This part joins a rectangular steel hoop to the post of a garden cart and stiffens the hoop's front. The post is a vertical tube, 25 mm in diameter. The hoop stands behind it. Its front face is a band 45 mm high, flat for 91 mm to each side of the post's centreline before the corners begin.

Two M6 screws pass through band, part and post, 14 mm above and below the band's mid-height. Their 6.4 mm square necks stand 1 mm out of the band toward the post. A bin in the hoop weighs 80 N, which can act 200 mm behind the front face. It twists the thin band and tries to rock the hoop sideways on the post. The part will be welded to the band. We need 20,000 a year, for outdoor use.

Two jobs set the shape: cradle the tube, and keep the band from twisting under 80 N x 200 mm = 16 Nm. A 2 mm strip of S355, as high as the band at 45 mm, is folded to do both.

In the middle, a flat seat and two 45 degree flanks fit the 25 mm tube, so the hoop can't rock sideways. From the ridges the wings slope back to meet the band 75 mm out, and end in 12 mm lands for the welds. Seen from above, each wing and the band make a triangle. The band's top or bottom edge can't move fore or aft without stretching or squeezing a wing. The lands end 87 mm out, 4 mm short of the corners.

Two 9.5 mm holes clear the necks, 9.1 mm across corners. They cut into the folds, so they are drilled after folding.

CAD program (FreeCAD, mm):

```python
"""Rear saddle."""

import FreeCAD as App
import Part
from FreeCAD import Vector
from math import atan2, cos, radians, sin, tan

HANDLE_D = 25
BAND_W = 45
SADDLE_T = 2
SADDLE_BEND = 3
SADDLE_RIDGE = 8
SADDLE_FLANK = 45
SADDLE_LAND = 12
SADDLE_HOLE = 9.5  # clears the corners of a screw's neck
REAR_HEEL = 75  # the rear saddle's wings brace the band against twisting, out to its corners
JOINT_PITCH = 28


def slope(angle):
    return tan(radians(angle))


def cradle(d):
    """The corners of the seat and of the flank that touch a tube of diameter d; the hoop lies below y = 0."""
    x, y = (d + SADDLE_T) / 2 * slope(SADDLE_FLANK / 2), SADDLE_T / 2
    return (x, y), (x + SADDLE_RIDGE / slope(SADDLE_FLANK), y + SADDLE_RIDGE)


def rear_saddle_corners():
    return [*cradle(HANDLE_D), *((x, SADDLE_T / 2) for x in (REAR_HEEL, REAR_HEEL + SADDLE_LAND))]


half = rear_saddle_corners()
width = BAND_W
holes = [-JOINT_PITCH / 2, JOINT_PITCH / 2]

# the mitred corners of the sheet's two sides, and the bend radius at each
lower, upper, bends = [], [], []
line = [(0, SADDLE_T / 2), *half]
for a, b, c in zip(line, line[1:], line[2:]):
    before = atan2(b[1] - a[1], b[0] - a[0])
    after = atan2(c[1] - b[1], c[0] - b[0])
    mitre = SADDLE_T / 2 / cos((after - before) / 2)
    dx = -mitre * sin((before + after) / 2)
    dy = mitre * cos((before + after) / 2)
    lower.append((b[0] - dx, b[1] - dy))
    upper.append((b[0] + dx, b[1] + dy))
    inner, outer = (upper[-1], lower[-1]) if after > before else (lower[-1], upper[-1])
    bends += [(inner, SADDLE_BEND), (outer, SADDLE_BEND + SADDLE_T)]

end = half[-1][0]
corners = [(0, 0), *lower, (end, 0), (end, SADDLE_T), *upper[::-1], (0, SADDLE_T), (0, 0)]
profile = Part.makePolygon([Vector(x, y, -width / 2) for x, y in corners])
saddle = Part.Face(profile).extrude(Vector(0, 0, width))
for (x, y), radius in bends:
    corner = Vector(x, y, 0)
    edge = min(saddle.Edges, key=lambda e: e.CenterOfMass.distanceToPoint(corner))
    saddle = saddle.makeFillet(radius, [edge])
saddle = saddle.fuse(saddle.mirror(Vector(0, 0, 0), Vector(1, 0, 0))).removeSplitter()

screw_holes = [
    Part.makeCylinder(SADDLE_HOLE / 2, 2 * SADDLE_RIDGE, Vector(0, -SADDLE_RIDGE, z), Vector(0, 1, 0))
    for z in holes
]

result = saddle.cut(screw_holes)
Part.show(result)
```
